- 20,000 a year, one for each small air cylinder: it closes the rear of the bore for good.
- Datum: the step in the housing that it can rest against. From there a 22 mm seat runs 3.5 mm outward, then widens at 20° a side, as a lead-in for the O-ring, to the 23 mm groove of a DIN 472 22 × 1 retaining ring. The ring's inner face is 5.0 mm from the step.
- An O-ring, 19 × 1.5 mm, seals it in the seat.
- The returning piston lands on its inner face through a rubber bumper, 18 mm outside and 12.2 mm inside, with up to 1.5 kN.
- Air at up to 10 bar pushes it outward.
- Fitted by hand from the rear; -10 to 60 °C.

Air alone pushes with π/4 × 22² × 1 MPa = 380 N, so the 1.5 kN blow is the load that counts. A solid disc takes it and passes it to the ring around its edge. I turn it from 6061-T6 bar, face the parted side and passivate it.

It is 4.8 mm thick in 5.0 mm of room, because the ring needs some end play to snap into its groove. The diameter is 21.93 mm, an easy push fit by hand.

The O-ring groove is 2 mm wide with a 19.7 mm root, in the middle of the edge. With a 0.2 mm chamfer on both rims the disc is the same from either side and can't be fitted the wrong way round.

The part in FreeCAD (millimetres):

```python
"""Head cover."""

import FreeCAD as App
import Part
from FreeCAD import Vector

SEAT = 22
MOUTH = 0.2
COVER_D, COVER_T = SEAT - 0.07, 4.8  # 0.2 of end play (0.05 at the limits) lets the ring snap in; the air holds the cover against it
GASKET_ROOT = 19.7
GASKET_SLOT = 2


def groove(root, outside, at, width):
    """An outside groove on a piece that is turned about z."""
    base = Vector(0, 0, at)
    ring = Part.makeCylinder(outside / 2 + 1, width, base)
    return ring.cut(Part.makeCylinder(root / 2, width, base))


cover = Part.makeCylinder(COVER_D / 2, COVER_T)
cover = cover.makeChamfer(MOUTH, [e for e in cover.Edges if isinstance(e.Curve, Part.Circle)])
cover = cover.cut(groove(GASKET_ROOT, COVER_D, (COVER_T - GASKET_SLOT) / 2, GASKET_SLOT))

result = cover
Part.show(result)
```
